Wanted: the inward half of a toy robot's right boot, with the bearing and brake surface of its ankle. From the sole under the ankle, x runs inward from the joint between the halves, y back, z up.

The leg ends in a drum on an axis at z = 19, 16 mm across, 6.2 wide, centred on x = 0. Its bore is 6.9 mm. Each face has a recess 9.7 mm across and 2.5 deep, which holds a dry rubber ring of 6.5 mm bore and 2 mm cord. The rings should be squeezed by 20 to 25%, to hold the ankle against 24 N mm. Above the drum the leg is up to 6.2 mm thick; it leans from 38° forward to 96° back of upright, where it meets the boot.

The outer half has two 3.8 mm spigots with pilots for 2 × 6 mm thread-forming screws: one on the ankle's axis, ending at x = −2.2, and one at y = −14.3, z = 6.6, ending at x = 0.8. Screw heads are 3.8 mm across and should not show from the front.

Tightening the screws must not change the ankle's grip. The other boot's centre is 25 mm away. Make 200,000 a year.

The rings set the hub's size. At 6.6 mm it leaves them (9.7 − 6.6) / 2 = 1.55 mm, a squeeze of 22%, and still runs free in the 6.9 mm bore. I estimate 60 N mm of grip, to be tested.

Hub and boot are one zinc die casting, drawn inward, with 1 mm walls and a 0.7 mm sole. The hub reaches right through the drum and has only 0.7° of draft, so both rings are squeezed nearly alike.

A pocket in its end takes the outer half's ankle spigot. The screw's head bears inside the hub on a floor 1.2 mm thick and clamps metal to metal, so the drum between the cheeks is never pinched. The hub's wall round the 4.3 mm sink is about 1.1 mm.

The toe screw bears at x = 2.2 in a second sink. Both heads lie on the side that faces the other boot.

The foot is 10.7 mm wide on this side, which leaves 3.6 mm between the boots.

CAD program (CadQuery, mm):

```python
"""Right boot inner."""

import math
import cadquery as cq

DRAFT = 1  # degrees, under the sole and in the sinks for the screws' heads
RIB_DRAFT = 1.5
CORE_DRAFT = 2  # inside, and on the shaft's outside
PLAY = 0.25  # across a spigot, peg or key that only locates
FAR = 32  # beyond the outside of any one piece
CLEAR_D = 2.2
SINK_D = 4.3
SPIGOT_D, TUBE_D = 3.8, 6.5  # the end of the boss that a screw bites into, and the tube round the screw's head
SCREW_SEAT, SPIGOT_H = 2.2, 0.8  # from the parting to the head; depth to which a boss enters its tube
ZINC_WALL = 1
ANKLE_Z, DRUM_D, DRUM_W = 19, 16, 6.2
HUB_D = 6.6
HUB_DRAFT = 0.7
GUIDE_RIBS, GUIDE_RIB_R = 3, 5.6  # round the hub: they keep the rings in and guide the drum
SOLE_T = 0.7
CHEEK_X = (DRUM_W + PLAY) / 2
FOOT = [(-25.5, -2), (-25.5, 2.5), (-25, 6.5), (-23, 9.9), (-19.5, 11.6), (-16, 12.7), (-12.6, 15), (-10, 17.2)]  # y, z along the seam
FOOT_ROWS = [(-1, 1), (2.5, 0.98), (5.4, 0.95), (7.7, 0.89), (9.3, 0.79), (10.3, 0.67), (10.7, 0.54)]  # x, and the size of that outline there
FOOT_MID, FOOT_END = -12, -4.5
BOOT_W, BOOT_LEAN = 20.6, 4.5  # at the sole; lean of its sides in degrees
SHAFT = [(-16.3, -2), (-9.8, 23.8), (7.9, 21), (9.5, -2)]  # y, z
SHAFT_R, HEEL_R, SHAFT_TOP_R, CHEEK_R = 2.8, 5, 1.5, 8.9
HEEL_SLOT_Z = 15  # the drum's slot is open behind down to here
STRAP_W, STRAP_Z, STRAP_H = 14.6, (16.2, 22.2), 0.5
BUCKLE_W, BUCKLE_L, BUCKLE_SHIFT, BUCKLE_H = 13.2, 4, 0.5, 0.25  # the raised field on the strap
CHEEK_RIM_W, CHEEK_RIM_H = 2, 0.3
TOE_RIBS, TOE_RIB_W, TOE_RIB_END = (3.9, 5.1, 6.2, 7.2), 1.3, -18.5
TOE_SCREW = (-14.3, 6.6)
HUB_JOINT_X, HUB_FLOOR = 2.2, 1.2  # the hub reaches right through the drum and meets the outer half's spigot at x = -HUB_JOINT_X; the floor under the screw's head


def slope(degrees):
    return math.tan(math.radians(degrees))


def above(plane, depth=2 * FAR):
    """A wide slab that stands on the plane, or hangs below it if the depth is negative."""
    return cq.Workplane(plane).rect(4 * FAR, 4 * FAR).extrude(depth)


def along_x(place, x0, x1, d, draft=RIB_DRAFT):
    """A round boss or hole, d across at its start, that grows by the draft toward its end."""
    length = abs(x1 - x0)
    return cq.Workplane(
        obj=cq.Solid.makeCone(d / 2, d / 2 + length * slope(draft), length, cq.Vector(x0, *place), cq.Vector(x1 - x0, 0, 0))
    )


def ankle_ball(radius):
    return cq.Workplane("XY").sphere(radius).rotate((0, 0, 0), (0, 1, 0), 90).translate((0, 0, ANKLE_Z))


def rounded_pad(plane, width, length, height, radius):
    return (
        cq.Workplane(plane)
        .rect(width, length)
        .extrude(height)
        .edges(cq.selectors.ParallelDirSelector(plane.zDir))
        .fillet(radius)
    )


def foot_section(x, size, inset=0.0):
    length, height = FOOT_MID - FOOT[0][0], FOOT[4][1]
    points = [
        cq.Vector(x, FOOT_MID + (y - FOOT_MID) * (0.35 + 0.65 * size - inset / length), z * (size - inset / height) if z > 0 else z)
        for y, z in FOOT
    ]
    heel = cq.Vector(x, FOOT_END - 2 * inset, FOOT[0][1])
    return cq.Wire.assembleEdges([
        cq.Edge.makeSpline(points, parameters=list(range(len(points)))),
        cq.Edge.makeLine(points[-1], heel),
        cq.Edge.makeLine(heel, points[0]),
    ])


def boot_body(inset=0.0):
    """The +x half of a boot: foot, shaft and the cheek over the ankle."""
    width = FOOT_ROWS[-1][0]
    profile = cq.Workplane("YZ", origin=(-1, 0, 0)).polyline(SHAFT[::-1]).close()
    if inset:
        profile = profile.offset2D(-inset, "intersection")
    side = cq.Plane((BOOT_W / 2 - inset, 0, 0), (0, 1, 0), (1, 0, slope(BOOT_LEAN)))
    shaft = profile.extrude(BOOT_W, taper=CORE_DRAFT).intersect(above(side, -2 * FAR))
    shaft = shaft.faces(">X").edges(">Y").fillet(HEEL_R - inset)
    shaft = shaft.faces(">X").edges("<Y").fillet(SHAFT_R - inset)
    shaft = shaft.faces(">Z").edges().filter(lambda e: e.Center().x > 0).fillet(SHAFT_TOP_R - inset)

    cheek = ankle_ball(CHEEK_R - inset).intersect(above(cq.Plane.YZ((CHEEK_X - inset, 0, 0))))
    foot = cq.Solid.makeLoft([foot_section(x * (1 - inset / width), size, inset) for x, size in FOOT_ROWS])
    sole = cq.Plane((0, 0, inset * SOLE_T / ZINC_WALL), None, (-slope(CORE_DRAFT if inset else DRAFT), 0, 1))
    return cq.Workplane(obj=foot).union(shaft).union(cheek).intersect(above(sole))


def toe_rib(x):
    (x0, size0), (x1, size1) = next(pair for pair in zip(FOOT_ROWS, FOOT_ROWS[1:]) if pair[1][0] > x)
    section = foot_section(1, size0 + (size1 - size0) * (x - x0) / (x1 - x0))
    rib = cq.Solid.extrudeLinear(cq.Face.makeFromWires(section), cq.Vector(x + TOE_RIB_W - 1, 0, 0))
    return (
        cq.Workplane(obj=rib)
        .intersect(above(cq.Plane.XZ((0, TOE_RIB_END, 0))))
        .intersect(above(cq.Plane.XY((0, 0, 0.8))))
    )


def cheek_rim():
    """The raised edge of the cheek, beside the drum."""
    return ankle_ball(CHEEK_R + CHEEK_RIM_H).intersect(above(cq.Plane.YZ((CHEEK_X, 0, 0)), CHEEK_RIM_W))


def drum_room():
    slot = (
        cq.Workplane("XY")
        .box(2 * CHEEK_X, DRUM_D / 2, DRUM_D, centered=(True, False, False))
        .translate((0, DRUM_D / 4, HEEL_SLOT_Z))
    )
    return along_x((0, ANKLE_Z), CHEEK_X, -2, DRUM_D + 0.4, CORE_DRAFT).union(slot)


BOOT_SCREWS = [(HUB_FLOOR - HUB_JOINT_X, 0, ANKLE_Z), (SCREW_SEAT, *TOE_SCREW)]  # where their heads bear in an inner half

ankle, toe = (0, ANKLE_Z), TOE_SCREW
room = (
    boot_body(ZINC_WALL)
    .cut(along_x(toe, -2, FAR / 2, TUBE_D - 0.3))
    .cut(along_x(ankle, CHEEK_X, FAR / 2, HUB_D + 0.2))
)
rib_l, rib_w, rib_h = GUIDE_RIB_R - 1, 0.8, FAR / 4
growth = 2 * rib_h * slope(RIB_DRAFT)
guide_rib = (
    cq.Workplane("YZ", origin=(CHEEK_X, 1 + rib_l / 2, ANKLE_Z))
    .rect(rib_l, rib_w)
    .workplane(offset=rib_h)
    .rect(rib_l + growth, rib_w + growth)
    .loft()
)
for i in range(GUIDE_RIBS):
    room = room.cut(guide_rib.rotate((0, 0, ANKLE_Z), (1, 0, ANKLE_Z), -90 + i * 360 / GUIDE_RIBS))

(y0, z0), (y1, z1) = SHAFT[:2]
strap_mid = sum(STRAP_Z) / 2
shin = cq.Plane(
    (0, y0 + (y1 - y0) * (strap_mid - z0) / (z1 - z0), strap_mid), (1, 0, 0), (0, z0 - z1, y1 - y0)
).rotated((0, CORE_DRAFT, 0))
strap_plane = cq.Plane(shin.toWorldCoords((0, 0, -0.6)), shin.xDir, shin.zDir)
buckle_plane = cq.Plane(shin.toWorldCoords((0, BUCKLE_SHIFT, 0)), shin.xDir, shin.zDir)

half = boot_body()
for x in TOE_RIBS:
    half = half.union(toe_rib(x))
half = (
    half.union(rounded_pad(strap_plane, STRAP_W, STRAP_Z[1] - STRAP_Z[0], 0.6 + STRAP_H, 0.6))
    .union(rounded_pad(buckle_plane, BUCKLE_W, BUCKLE_L, STRAP_H + BUCKLE_H, 0.4))
    .union(cheek_rim())
    .intersect(above(cq.Plane.YZ()))
    .cut(room)
    .cut(drum_room())
)

r, taper = HUB_D / 2, DRUM_W / 2 * slope(HUB_DRAFT)
hub = (
    cq.Workplane("XY", origin=(0, 0, ANKLE_Z))
    .polyline([
        (CHEEK_X + 0.3, 0),
        (CHEEK_X + 0.3, r + taper),
        (0.4 - DRUM_W / 2, r - taper),
        (-DRUM_W / 2, r - 0.4),
        (-DRUM_W / 2, 0),
    ])
    .close()
    .revolve(360, (0, 0, 0), (1, 0, 0))
)
half = (
    half.union(hub)
    .cut(along_x(ankle, -HUB_JOINT_X, -DRUM_W, SPIGOT_D + PLAY, CORE_DRAFT))
    .cut(along_x(toe, SPIGOT_H, -1, SPIGOT_D + PLAY, CORE_DRAFT))
)
for seat_x, *place in BOOT_SCREWS:
    half = half.cut(along_x(place, seat_x, FAR / 2, SINK_D, DRAFT))
    half = half.cut(along_x(place, seat_x - 2, seat_x, CLEAR_D, CORE_DRAFT))

result = half
```
